- Housing for a drone's nose camera, which a finger tilts from level to 57° down.
- Datum: middle of the tilt axis; x along the axis, y up, z forward when the lens looks level; mm.
- Camera: body 4.6 wide, 3.6 high, 4.4 deep; lens 3.4 across and 1.0 long in front; ribbon leaves at the back.
- Bearings: open-topped slots 2.2 wide, in cheeks whose inner faces are at x ±5.35.
- Friction: rubber rings of 1.8 bore and 1.5 cord, in pockets 2 wide and 4.2 across at x ±7.45.
- A fixed post, 3.2 wide and 1.2 long, ends 2.3 above the axis and must keep the housing in its slots at every tilt.
- The chin's opening is 10.3 wide.
- Indoor use; 200,000 a year.

The housing has to turn, hold a camera and stay captive under a fixed post. One ABS moulding does all three, but the camera must be glued in, as its pocket is open at the back and has no catch.

Two trunnions, 2 mm across, reach to x ±8.3. They turn in the 2.2 mm slots and stretch the rings slightly, so that the rings turn with the housing and rub in their pockets.

Above the axis is part of a 4.3 mm barrel, centred on it. The post stands 0.15 mm over the barrel, and because the barrel is round that gap is the same at every tilt.

The camera goes in from behind, into a pocket 3.75 mm high, against a front wall about 1.1 mm thick at its 3.6 mm hole for the lens. The lens's axis lies 1.2 mm below the pivot, which leaves room for the barrel over the pocket. At 9.75 mm wide, the body clears the chin's opening by about 0.27 mm a side. Its face looks 10 degrees further down than the lens and has a shallow recess.

CAD program (CadQuery, mm):

```python
"""Camera bezel."""

import math
import cadquery as cq

WALL = 1.1
DRAFT = 1.0
RIB_DRAFT = 0.6
PLAY = 0.15  # between two mouldings, or round a bought part
BEZEL, BEZEL_FRONT, BEZEL_BACK, BEZEL_FACE, BEZEL_LEAN = (9.6, 5.9), 6.8, 1.1, 1.3, 10
BEZEL_DROP = 1.2  # from the pivot down to the lens's axis
TRUNNION_D = 2
TRUNNION_X = 8.3
CAP_POST, BARREL_D = (3.2, 1.2), 4.3  # a post over a barrel round the pivot keeps the trunnions in their slots
MODULE = (4.6, 3.6, 4.4)
LENS_HOLE = 3.6


def make_camera_bezel():
    """The camera's housing, about its pivot, looking along +z."""
    lean = math.radians(BEZEL_LEAN)
    face = cq.Plane((0, -BEZEL_DROP, BEZEL_FRONT), (1, 0, 0), (0, -math.sin(lean), math.cos(lean)))
    axis = cq.Workplane("XY", origin=(0, -BEZEL_DROP, 0))
    outline = axis.slot2D(BEZEL[0] + 0.15, BEZEL[1] + 0.15)

    bezel = (
        outline.extrude(BEZEL_FRONT + 1, taper=RIB_DRAFT)
        .cut(cq.Workplane(face).rect(20, 20).extrude(5))
        .faces(">Z").edges().fillet(0.2)
    )
    back = (
        cq.Workplane("XY", origin=(0, -BEZEL_DROP, 0))
        .slot2D(BEZEL[0] + 0.15, BEZEL[1] + 0.15)
        .extrude(-BEZEL_BACK, taper=DRAFT)
    )
    trunnions = (
        cq.Workplane("YZ")
        .circle(TRUNNION_D / 2)
        .extrude(TRUNNION_X, both=True)
        .faces("|X").edges().chamfer(0.2)
    )

    flat = MODULE[1] / 2 - BEZEL_DROP + 0.3
    half = math.sqrt((BARREL_D / 2) ** 2 - flat**2)
    barrel = (
        cq.Workplane("YZ")
        .moveTo(flat, -half)
        .threePointArc((BARREL_D / 2, 0), (flat, half))
        .close()
        .extrude(CAP_POST[0] / 2, both=True)
    )
    bezel = bezel.union(back).union(trunnions).union(barrel)

    rim = cq.Workplane(face).slot2D(BEZEL[0] - 1.1, BEZEL[1] - 1.1).val()
    recess = cq.Solid.extrudeLinear(rim, [], cq.Vector(0, 0, -0.2))
    pocket = (  # the module's pocket
        cq.Workplane("XY", origin=(0, -BEZEL_DROP, BEZEL_FRONT - BEZEL_FACE))
        .slot2D(BEZEL[0] - 2 * WALL, MODULE[1] + PLAY)
        .extrude(-(BEZEL_FRONT + BEZEL_BACK - BEZEL_FACE), taper=-RIB_DRAFT)
    )
    lens_hole = (
        cq.Workplane("XY", origin=(0, -BEZEL_DROP, 0))
        .circle(LENS_HOLE / 2)
        .extrude(BEZEL_FRONT + 1)
    )
    return bezel.cut(cq.Workplane(obj=recess)).cut(pocket).cut(lens_hole)


result = make_camera_bezel()
```
